A drone's tail comes off by hand at two couplings, and this is the half that stays on each boom's carbon tube, 300 a year, outdoors. Measured forward from the joint face, the tube (25 mm outside) ends at 12 mm, the tail's foot enters 10 mm deep with a nose of 21.94 mm, and a hand-turned collar brings an M30 by 1 thread from 0.5 to 7.6 mm and a plain mouth of 30.2 mm bore from there to 11 mm. A rubber ring with 2 mm cord and 26.5 mm bore, squeezed 10 to 15% under that mouth, must keep the collar from shaking loose; the tail loads each coupling with 25 N, 100 mm behind the face.

Everything here is round about one axis and must be concentric, or the tail sits crooked. So it is turned from 6061 bar: thread and 22 mm bore in one chucking, the tube's seat in a second.

The seat, 25.1 mm and 12 deep, leaves room for glue and ends in a shoulder that sets the tube's depth. The bore gives the tail's nose 0.06 mm of play.

For the rubber ring, (30.2 - 26.7) / 2 leaves 1.75 mm of height, a squeeze of 12%. Its groove, 26.7 mm across, starts 1.4 mm past the shoulder, over the smaller bore, and keeps 2.3 mm of wall. Over the tube's seat only 0.8 mm would remain.

Ahead of the thread a 27.5 mm neck saves weight. Its 1.2 mm wall sees about 2.8 N m, or 4.5 MPa. Anodising protects it outdoors.

CAD program (OpenSCAD, mm):

```openscad
// Tail socket.

$fn = 96;

SLEEVE_D = 27.5;
TAIL_TUBE_D = 25;
TAIL_TUBE_END = 1219;
COUPLING_Y = 1207;
SOCKET_NECK = 11;
SOCKET_THREADED = 13;
COUPLING_THREAD = 30;
LOCK_GROOVE_D = 26.7;
LOCK_GROOVE = [13.4, 16.1];
SPIGOT_D = 22;

seat = TAIL_TUBE_END - COUPLING_Y;
long = SOCKET_NECK + SOCKET_THREADED;
r = COUPLING_THREAD / 2;

// From its front end: bonded over the tail tube, grooved and threaded outside, bored for the spigot.
module tail_socket_profile() {
    polygon([
        [TAIL_TUBE_D / 2 + 0.05, 0],
        [SLEEVE_D / 2, 0],
        [SLEEVE_D / 2, SOCKET_NECK],
        [r - 0.8, SOCKET_NECK],
        [r, SOCKET_NECK + 0.8],
        [r, LOCK_GROOVE[0]],
        for (z = LOCK_GROOVE) [LOCK_GROOVE_D / 2, z],
        [r, LOCK_GROOVE[1]],
        [r, long - 0.8],
        [r - 0.8, long],
        [SPIGOT_D / 2 + 0.5, long],
        [SPIGOT_D / 2, long - 0.5],
        [SPIGOT_D / 2, seat],
        [TAIL_TUBE_D / 2 + 0.05, seat]
    ]);
}

rotate_extrude() tail_socket_profile();
```
